Design the pin on which a truck's hand tiller tilts. It stays fixed in the tiller and turns in the column below.

Taking one end of the pin as zero: the tiller's two cheeks are 8 mm thick and 65 mm over their outsides, with 16 mm bores and an M5 set screw in the middle of each. Between them, two lugs carry dry steel-backed bushes of 16 mm bore, 12 mm long, whose outer faces are 8.25 mm from the ends. Nothing may stand out past the cheeks, because hands pass there.

A person who leans on the tiller with 400 N, 460 mm above the hinge, presses it on a stop only 28 mm from the pin. This puts about 7 kN across the pin. It swings 80° hundreds of times a day. 300 a year.

The short stop makes this small hinge work hard: 3.5 kN at each end. From the middle of a cheek to the middle of its bush is 10.25 mm, so the pin bends with 36 Nm, or 89 MPa at 16 mm.

Strength would allow a softer steel, but the bushes run dry and would wear a soft pin. I use 42CrMo4, turned, hardened and ground to 15.96 mm, which leaves running play.

The pin is 65 mm long, flush with the cheeks, and has no head. Two grooves, 5.4 mm wide and 1 mm deep, lie 4 mm from the ends, under the set screws. The screws hold the pin both ways, and any burr they raise stays below the surface, so the pin can still be driven out through the bushes.

Each groove ends 1.55 mm short of its bush. Both ends have a 0.7 mm chamfer to lead them in.

The model, in CadQuery:

```python
"""Hinge pin."""

import cadquery as cq

ARM_W = 65
CHEEK_T = 8
GROOVE_W = 5.4
GROOVE_DEPTH = 1
PIN_PLAY = 0.04


def pin(d, length, *grooves):
    """A hardened pin; set screws seat in its grooves."""
    r, floor = (d - PIN_PLAY) / 2, d / 2 - GROOVE_DEPTH
    piece = cq.Workplane("XY").circle(r).extrude(length).faces("<Z or >Z").chamfer(0.7)
    for z in grooves:
        notch = (
            cq.Workplane("XY", origin=(0, 0, z - GROOVE_W / 2))
            .circle(r + 1)
            .circle(floor)
            .extrude(GROOVE_W)
        )
        piece = piece.cut(notch)
    return piece


d = 16
half = ARM_W / 2
lug = CHEEK_T

result = pin(d, 2 * half, lug / 2, 2 * half - lug / 2)
```
